This part carries a small measuring robot's electronics on four M4 posts at (±70, 0) and (±43, 91), in mm from the midpoint of the rear pair, x right and y ahead. On it stand a 100 × 60 controller board centred at (0, 84) with M3 holes 92 × 52 apart, an 85 × 56 computer centred at (45, 14) with M2.5 holes 58 × 49 apart about (55, 14), and a radio with M3 ears at (59, 59) and (85, 59); three lead clips hang below by M3 pairs at (±7, 59.5), (36, −10.5) with (50, −10.5), and (−69, −10.5) with (−55, −10.5). An upright sensor and its bracket pass through x −66 to −2, y 16 to 42, and leads through x ±12 at y 48.5; the shell, lowered over it all, is 181 wide inside up to y 72 and leaves 109 from y 94 on, a hard set-down brings 15 N, and 20 are built yearly.

Many screw points and a large opening in one flat part suit a laser-cut sheet, here 3 mm 6061-T6. It is drilled for the posts and tapped for everything else. Three millimetres give six turns of M3 thread, so no nuts are needed underneath.

The boards set the outline. The deck is 176 mm wide, 0.5 mm past the computer's outer edge, which leaves 2.5 mm to the shell on each side. It runs from 2 mm behind the computer to the controller board's front edge, 130 mm in all. Ahead, where only that board stands, it narrows to 106 mm, which lets the shell come down past it with 1.5 mm on each side.

One window passes the sensor with its bracket and the leads. It leaves 2 to 3 mm round the sensor and bracket, and a shallow bay ahead of them takes the leads past their clip. Its corners have 2 mm radii and the outline's 4 mm.

The model, in build123d:

```python
"""Deck. The midpoint of the rear posts lies at (0, -12), the underside at z = 0."""

from build123d import *

LEFT, RIGHT = SIDES = (-1, 1)
CLEAR = {2: 2.4, 3: 3.4, 4: 4.5, 5: 5.5}  # ISO 273 medium
SHEET = 3  # thickness
FLOOR_CORNER = 4
POSTS = [(s * x, y) for s in SIDES for x, y in ((70, -12), (43, 79))]
DECK_OUTLINE = [(88, -28), (88, 61), (53, 78), (53, 102)]
DECK_WINDOW = [(-69, 2), (0, 2), (0, 27), (20, 27), (20, 42), (-20, 42), (-20, 32), (-69, 32)]  # passes the laser sensor and three leads
WINDOW_COMB, REAR_COMB, SOCKET_COMB = COMBS = (0, 36.5), (43, -33.5), (-62, -33.5)  # they grip the leads and keep them off the deck's edges
COMB_HOLES = [(-7, 11), (7, 11)]
BOARD_AT = (0, 72)
BOARD_HOLES = (92, 52)
COMPUTER_AT = (45, 2)
COMPUTER_HOLES = [(x, y) for x in (-19, 39) for y in (-24.5, 24.5)]  # Raspberry Pi pattern, 58 x 49
RADIO_AT = (72, 47)
RADIO_EARS = 13
BOARD_SCREWS = [(BOARD_AT[0] + i * BOARD_HOLES[0] / 2, BOARD_AT[1] + j * BOARD_HOLES[1] / 2) for i in SIDES for j in SIDES]
COMPUTER_SCREWS = [(COMPUTER_AT[0] + x, COMPUTER_AT[1] + y) for x, y in COMPUTER_HOLES]
RADIO_SCREWS = [(RADIO_AT[0] + s * RADIO_EARS, RADIO_AT[1]) for s in SIDES]
COMB_SCREWS = [(x + u, y + v) for x, y in COMBS for u, v in COMB_HOLES]
DECK_HOLES = [(4, False, POSTS), (3, True, BOARD_SCREWS + RADIO_SCREWS + COMB_SCREWS), (2.5, True, COMPUTER_SCREWS)]


def hole_pattern(holes):
    with BuildSketch() as pattern:
        for size, tapped, places in holes:
            with Locations(*places):
                Circle((size if tapped else CLEAR[size]) / 2)
    return pattern.sketch


def mirrored(points):
    return [*points, *((-x, y) for x, y in reversed(points))]


pattern = hole_pattern(DECK_HOLES)
with BuildPart() as deck:
    with BuildSketch() as outline:
        Polygon(*mirrored(DECK_OUTLINE), align=None)
        fillet(outline.vertices(), FLOOR_CORNER)
        add(pattern, mode=Mode.SUBTRACT)
    extrude(amount=SHEET)
    with BuildSketch() as window:
        Polygon(*DECK_WINDOW, align=None)
        fillet(window.vertices(), 2)
    extrude(amount=SHEET, mode=Mode.SUBTRACT)

result = deck.part
```
